Fitters cure a leak at a valve's shaft by tightening two nuts. The nuts draw down a plate; your part passes that push on to the packing, and holds the shaft's upper bush.

Datum is the mouth of the packing chamber, heights upwards. The chamber is 32 mm in bore, with its mouth opened to 34 mm. The shaft is 22 mm. The top packing ring is a shallow cup: its face lies at -6.5 mm beside the shaft and rises by 2 mm to the chamber wall. The plate's flat underside is at +8.5 mm, with a 24 mm hole. The PTFE bush is 26 mm outside and 7.8 mm long, and must stay put.

Allow 5 mm of further take-up. At the 29 bar test the packing pushes back with at least 1.2 kN. Expect solvent leaks, hose water and -15 to 70 °C. Make 800 a year.

The follower is a stepped sleeve, 15 mm long, that fills the distance from packing to plate.

Its nose is a cone that matches the packing's cup, so that it spreads the ring instead of only flattening it. The 31.8 mm shank slides in the 32 mm chamber. Above it a 37 mm flange, 3.5 mm thick, gives the plate a broad face. The flange starts 5 mm above the chamber's mouth, which is the take-up asked for, and it can't enter the 34 mm opening.

The bush drops into a 26 mm seat, 8 mm deep, from above. The plate's 24 mm hole is smaller, so the plate traps it. Below the bush the bore is 22.5 mm, which keeps metal off the shaft. Beside the bush the wall is 2.9 mm: 1,230 / (π × (15.9² − 13²)) = 4.7 MPa.

316 resists both solvent and hose water. All its faces are round, so it is turned from bar.

The part in FreeCAD (millimetres):

```python
"""Gland follower. Height 0 is the packing's face beside the shaft, 6.5 below the chamber's mouth.

BOX_Z, FOLLOWER_Z and GLAND_Z are heights above the valve's centre line, where the mouth is at 104.5.
"""

import FreeCAD as App
import Part
from FreeCAD import Vector

STEM_R = 11
STEM_HOLE = 22.5
STEM_BUSH_R, STEM_BUSH_H = 13, 8  # seats of the stem's two bushes, under the packing and in the follower
BOX_R = 16
BOX_Z = 80
FILLER_H = 3
RING_H = 5
RING_CONE = 2
RING_N = 3
FOLLOWER_Z = BOX_Z + FILLER_H + RING_N * RING_H
GLAND_Z = 113


def section(points):
    """Half section of a round piece from (radius, height) points."""
    corners = [Vector(r, 0, h) for r, h in points]
    return Part.Face(Part.makePolygon(corners + corners[:1]))


FOLLOWER_H, FOLLOWER_BORE = GLAND_Z - FOLLOWER_Z, STEM_HOLE / 2
FOLLOWER_OUTSIDE = [(FOLLOWER_BORE, (FOLLOWER_BORE - STEM_R) * RING_CONE / (BOX_R - STEM_R)), (BOX_R - 0.1, RING_CONE - 0.04), (BOX_R - 0.1, FOLLOWER_H - 3.5),
                    (BOX_R + 2.5, FOLLOWER_H - 3.5), (BOX_R + 2.5, FOLLOWER_H - 1), (BOX_R + 1.5, FOLLOWER_H)]
FOLLOWER_SEAT = [(STEM_BUSH_R + 0.5, FOLLOWER_H), (STEM_BUSH_R, FOLLOWER_H - 0.5), (STEM_BUSH_R, FOLLOWER_H - STEM_BUSH_H), (FOLLOWER_BORE, FOLLOWER_H - STEM_BUSH_H)]
points = FOLLOWER_OUTSIDE + FOLLOWER_SEAT

result = section(points).revolve(Vector(0, 0, 0), Vector(0, 0, 1), 360)
Part.show(result)
```
